A thin steel deck needs point supports where it spans the base of a bench machine. Each support stands on an 8 mm aluminium base plate, at a reamed through hole of 7.97 mm, and meets the deck's underside 25.8 mm above the plate's top; on the same axis an M4 screw comes down through the deck and reaches 8.8 mm below that underside. A leaning hand can put 200 N on one support, the underside of the plate must stay flush, the place is indoors with occasional salty splashes, and sixty machines take 300 supports a year.

Everything lies on one axis, so this is a turned piece. A spigot of 8 mm is pressed into the 7.97 hole. It is 7 long in an 8 mm plate, so nothing stands out below, and no screw is needed from underneath.

The body is 12 in diameter. Its shoulder sets the height of 25.8 and bears on the ring between 8 and 12 mm: 200 N on 63 mm² is 3 MPa.

The M4 thread is 11 deep for a screw that enters 8.8, with the core hole drilled three pitches further for the tap. Chamfers of 0.5 lead the spigot in and break the top edge.

6061 matches the plate, so the two don't corrode each other, and it is anodised. The post is turned and tapped from bar, then turned round for the spigot.

CAD program (OpenSCAD, mm):

```openscad
// Deck post.

$fn = 96;

FOOT_H = 20;
DECK_Z = 55;
SKIN = 1.2;
PLATE_T = 8;
PLATE_Z = FOOT_H + PLATE_T;
UNDER_DECK = DECK_Z - SKIN;
POST_D = 12;
POST_SPIGOT = [8, 7];  // diameter, length
POST_THREAD = 11;
M4 = [4, 0.7];  // diameter, pitch
LEAD_IN = 0.5;
eps = 0.01;

// A hole down from the origin.
module drill(d, depth) {
    translate([0, 0, -depth])
        cylinder(d = d, h = depth + eps);
}

// A blind thread; its core hole runs three pitches further.
module tap(thread, depth) {
    d = thread[0];
    pitch = thread[1];
    drill(d, depth);
    drill(d - pitch, depth + 3 * pitch);
}

// Its spigot is pressed into the base plate.
module post_blank(height) {
    r = POST_D / 2;
    spigot_r = POST_SPIGOT[0] / 2;
    spigot_l = POST_SPIGOT[1];
    rotate_extrude()
        polygon([
            [0, -spigot_l],
            [spigot_r - LEAD_IN, -spigot_l],
            [spigot_r, -spigot_l + LEAD_IN],
            [spigot_r, 0],
            [r, 0],
            [r, height - LEAD_IN],
            [r - LEAD_IN, height],
            [0, height]
        ]);
}

height = UNDER_DECK - PLATE_Z;

difference() {
    post_blank(height);
    translate([0, 0, height])
        tap(M4, POST_THREAD);
}
```
